Two arms of a window stay pivot on a carriage that runs in a track. Design the carriage; 120,000 a year at two per window.

The track is stainless, 0.91 mm thick, 16.18 mm wide and 3.18 mm high inside, with an 11.8 mm slot between its flanges. The carriage is pressed up against the flanges' undersides. From its middle, the pivots lie 15 mm each way along the track, on 4 mm rivets whose rolled ends are 6 mm across and 0.6 mm deep. One arm, the brace, lies on the carriage itself; the other, the link, lies on a nylon spacer 3 mm thick. The arms must pass at least 0.5 mm above the flanges' outer faces.

Beneath it lies a nylon tray with a recess 46.2 x 14.2 mm, holding a leaf spring 24 x 9.5 mm. An M4 set screw in the carriage's middle bends the leaf with 83 N, which sets the drag. The arms load the pivots with up to 220 and 50 N. No lubrication, some rain.

It must rub on stainless steel without seizing, hold a thread and lift the arms out of the track. A pressing in C260 brass, 1.9 mm thick, does all three. It is pierced, embossed, blanked, tumbled and tapped.

The plate is 46 x 14 mm, which fits the tray's recess with 0.1 mm all round and laps each flange by about 1.1 mm.

A ridge 1.6 mm high rises through the slot. As the flanges are 0.91 mm thick, the brace runs 0.69 mm above them and the link, on its spacer, 3.69 mm. The ridge is 11.2 mm wide at its foot, 0.3 mm clear on each side, and its 45 degree flanks lead to a top 38 x 8 mm.

The hollow under the ridge makes room for the rivets' ends and the leaf. Pivot holes are 4.2 mm. The thread has 1.9 / 0.7 = 2.7 turns, enough for 83 N.

CAD program (CadQuery, mm):

```python
"""Slider. A brass pressing under the track's flanges; its ridge carries brace, link and set screw."""

import cadquery as cq

ARM_T = 1.9
EYE = 4.2
SLIDER = 30
SLIDER_L = 46
SLIDER_W = 14
RIDGE_W = 8
RIDGE_H = 1.6
RIDGE_R = 1


def rounded_rect(length, width, radius):
    return cq.Sketch().rect(length, width).vertices().fillet(radius)


ridge = (
    cq.Workplane("XY")
    .placeSketch(rounded_rect(SLIDER + RIDGE_W + 2 * RIDGE_H, RIDGE_W + 2 * RIDGE_H, RIDGE_R + RIDGE_H))
    .extrude(RIDGE_H, taper=45)
)

slider = (
    cq.Workplane("XY")
    .placeSketch(rounded_rect(SLIDER_L, SLIDER_W, 1))
    .extrude(ARM_T)
    .union(ridge.translate((0, 0, ARM_T)))
    .cut(ridge)
)

slider = (
    slider.faces(">Z").workplane(origin=(0, 0, 0))
    .pushPoints([(-SLIDER / 2, 0), (SLIDER / 2, 0)])
    .hole(EYE)
    .faces(">Z").workplane(origin=(0, 0, 0))
    .hole(4)  # the middle one is tapped M4
)

result = slider
```
